This block holds motor and worm for one axis of a surveying instrument; each instrument has two axes, so 3,000 are needed a year. Datum: the worm's middle, with x along it, y toward the wheel and z along the wheel's axis.

- **Wheel:** axis at y 43.5, 4 mm thick.
- **Worm:** 8 mm over the teeth, 16 mm long. At x 18 to 22 it runs in a flanged bearing, 4 x 9 x 4 mm, flange 10.3 x 1. At the other end a 9 mm bush, x -24.8 to -15.7, must float 0.25 mm each way along y.
- **Plungers:** M4, pressing that bush toward the wheel at x -20.5 with 3 N; another in a plate at x -25, pushing along x with 16.5 N. Two M2.5 screws hold that plate, at y -8.5, z ±4.8.
- **Motor:** 16 x 34 mm, axis at y -14, face at x 19, 6 mm pilot, 2 mm shaft, two M1.6 screws 10 mm apart.
- **Mountings:** one axis offers a flat at z -14 with M3 threads at x ±12, y -26.5. The other offers a ledge, 25 mm wide, facing -y at y -10.5, with M3 threads at x ±7, z -11.25.
- **Worm thrust:** 12 N.

The forces are small, but the worm's two seats must line up. One block milled from 6061-T6 bar lets both be reamed in a single pass, and 3,000 a year don't call for a casting die.

It is a 5.5 mm plate with two posts. The near post, 5 mm thick, holds bearing and motor, so the gear distance of 14 mm is set by two holes in one wall. A 2.5 mm slit lets the motor's shaft in sideways, since the far post blocks the way along the axis.

The far post is 8 mm thick, for the bush. After reaming, its seat is drawn out to a slot, 0.25 mm toward the wheel and as much away from it. An M4 thread behind it takes the mesh plunger, and two M2.5 threads hold the end plunger's plate.

One shape serves both mountings. Two holes go down through the plate for the flat, and two run edgeways through it for the ledge. A notch 32 mm wide lets the ledge in.

The part in FreeCAD (millimetres):

```python
"""Drive block."""

import math
import FreeCAD as App
import Part
from FreeCAD import Vector


def tan(degrees):
    return math.tan(math.radians(degrees))


PITCH = {1.6: 0.35, 2: 0.4, 2.5: 0.45, 3: 0.5, 4: 0.7, 5: 0.8}  # metric coarse
DOWN = (0, 0, -1)
SPUR_MODULE = 0.4
PINION_TEETH = 14
GEAR_TEETH = 56
MOTOR_DISTANCE = SPUR_MODULE * (PINION_TEETH + GEAR_TEETH) / 2
DRIVE_BASE, DRIVE_PLATE = 14, 5.5
FAR_WALL, NEAR_WALL, DRIVE_WALL, FAR_WALL_T = -17, 19, 5, 8  # inner faces, thicknesses
WORM_BUSH_D = 9
WORM_END = -21.5
PLUNGER_PLATE_SCREWS = [(-8.5, -4.8), (-8.5, 4.8)]
DRIVE_EARS, DRIVE_BOLTS = [(-12, -26.5), (12, -26.5)], (-7, 7)  # the tilt drive is screwed down by its ears, the azimuth drive edgeways against a ledge
DRIVE_LEDGE = -10.5
LEDGE_HALF = 12.5
WORM_FLOAT = 0.25
MOTOR_SCREWS = [(0, -5), (0, 5)]
MOTOR_SLIT = 2.5


def slab(u0, u1, v0, v1, radius, start, end):
    """A block between its sides and two levels, with rounded upright edges."""
    box = Part.makeBox(u1 - u0, v1 - v0, end - start, Vector(u0, v0, start))
    upright = [e for e in box.Edges if e.BoundBox.XLength < 0.001 and e.BoundBox.YLength < 0.001]
    return box.makeFillet(radius, upright)


def drill(mouths, along, section):
    """Turns a section of (radius, depth) points into a tool at each mouth."""
    points = [Vector(r, 0, z) for r, z in section]
    tool = Part.Face(Part.makePolygon(points + points[:1])).revolve(Vector(0, 0, 0), Vector(0, 0, 1), 360)
    turn = App.Rotation(Vector(0, 0, 1), Vector(*along))
    return [tool.transformed(App.Placement(Vector(*at), turn).toMatrix()) for at in mouths]


def plain(mouths, along, diameter, depth, countersink=0):
    """Drilled holes, to the depth of their full diameter."""
    radius, sink = diameter / 2, countersink / 2
    mouth = [(sink, 0), (radius, sink - radius)] if sink else [(radius, 0)]
    return drill(mouths, along, [(0, 0)] + mouth + [(radius, depth), (0, depth + radius * tan(31))])


def tapped(mouths, along, size, depth):
    """Tapped holes, to the depth of their thread."""
    radius, pitch = size / 2, PITCH[size]
    core, end = radius - pitch / 2, depth + 2 * pitch
    return drill(mouths, along, [(0, 0), (radius, 0), (radius, depth), (core, depth), (core, end), (0, end + core * tan(31))])


NEAR_FACE, FAR_FACE, DRIVE_TOP = NEAR_WALL + DRIVE_WALL, FAR_WALL - FAR_WALL_T, 8
DRIVE_SIDES, BOLT_Z, MESH_PLUNGER_X = (-30, 6), DRIVE_PLATE / 2 - DRIVE_BASE, WORM_END + 1
FAR_POST, NEAR_POST = (FAR_FACE, FAR_WALL, -12, DRIVE_SIDES[1], 1), (NEAR_WALL, NEAR_FACE, -MOTOR_DISTANCE - 7, DRIVE_SIDES[1], 1)
NOTCH_HALF, NOTCH_R = LEDGE_HALF + 3.5, 3

floor = DRIVE_PLATE - DRIVE_BASE

DRIVE_EAR_HOLES = plain([(u, v, floor) for u, v in DRIVE_EARS], DOWN, 3.4, DRIVE_PLATE + 0.5)
DRIVE_EDGE_HOLES = (plain([(u, DRIVE_SIDES[0], BOLT_Z) for u in DRIVE_BOLTS], (0, 1, 0), 3.4, DRIVE_LEDGE - DRIVE_SIDES[0] + 0.5)
                    + tapped([(MESH_PLUNGER_X, FAR_POST[2], 0)], (0, 1, 0), 4, 9))
DRIVE_SEATS = (plain([(NEAR_FACE, 0, 0)], (-1, 0, 0), WORM_BUSH_D, DRIVE_WALL + 1, countersink=WORM_BUSH_D + 1)
               + plain([(NEAR_FACE, -MOTOR_DISTANCE, 0)], (-1, 0, 0), 6, DRIVE_WALL + 1)
               + plain([(NEAR_FACE, w - MOTOR_DISTANCE, a) for w, a in MOTOR_SCREWS], (-1, 0, 0), 1.8, DRIVE_WALL + 0.5))
DRIVE_FAR_HOLES = tapped([(FAR_FACE, u, v) for u, v in PLUNGER_PLATE_SCREWS], (1, 0, 0), 2.5, 6)

block = slab(FAR_FACE, NEAR_FACE, *DRIVE_SIDES, 1, -DRIVE_BASE, floor)
block = block.cut(slab(-NOTCH_HALF, NOTCH_HALF, DRIVE_LEDGE, DRIVE_SIDES[1] + 2 * NOTCH_R, NOTCH_R, -DRIVE_BASE, floor))
block = block.multiFuse([slab(*post, floor, DRIVE_TOP) for post in (FAR_POST, NEAR_POST)]).removeSplitter()

for hole in DRIVE_EAR_HOLES + DRIVE_EDGE_HOLES + DRIVE_SEATS + DRIVE_FAR_HOLES:
    block = block.cut(hole)

# the worm's far seat is a slot, in which the bush floats
r = WORM_BUSH_D / 2
a, b = Vector(FAR_FACE, -WORM_FLOAT, -r), Vector(FAR_FACE, WORM_FLOAT, -r)
c, d = Vector(FAR_FACE, WORM_FLOAT, r), Vector(FAR_FACE, -WORM_FLOAT, r)
slot = Part.Wire([
    Part.LineSegment(a, b).toShape(),
    Part.Arc(b, Vector(FAR_FACE, WORM_FLOAT + r, 0), c).toShape(),
    Part.LineSegment(c, d).toShape(),
    Part.Arc(d, Vector(FAR_FACE, -WORM_FLOAT - r, 0), a).toShape(),
])
block = block.cut(Part.Face(slot).extrude(Vector(FAR_WALL_T, 0, 0)))

slit = Part.makeBox(DRIVE_WALL, -MOTOR_DISTANCE - DRIVE_SIDES[0], MOTOR_SLIT,
                    Vector(NEAR_WALL, DRIVE_SIDES[0], -MOTOR_SLIT / 2))
block = block.cut(slit)  # the motor's shaft goes in sideways

result = block.removeSplitter()
Part.show(result)
```
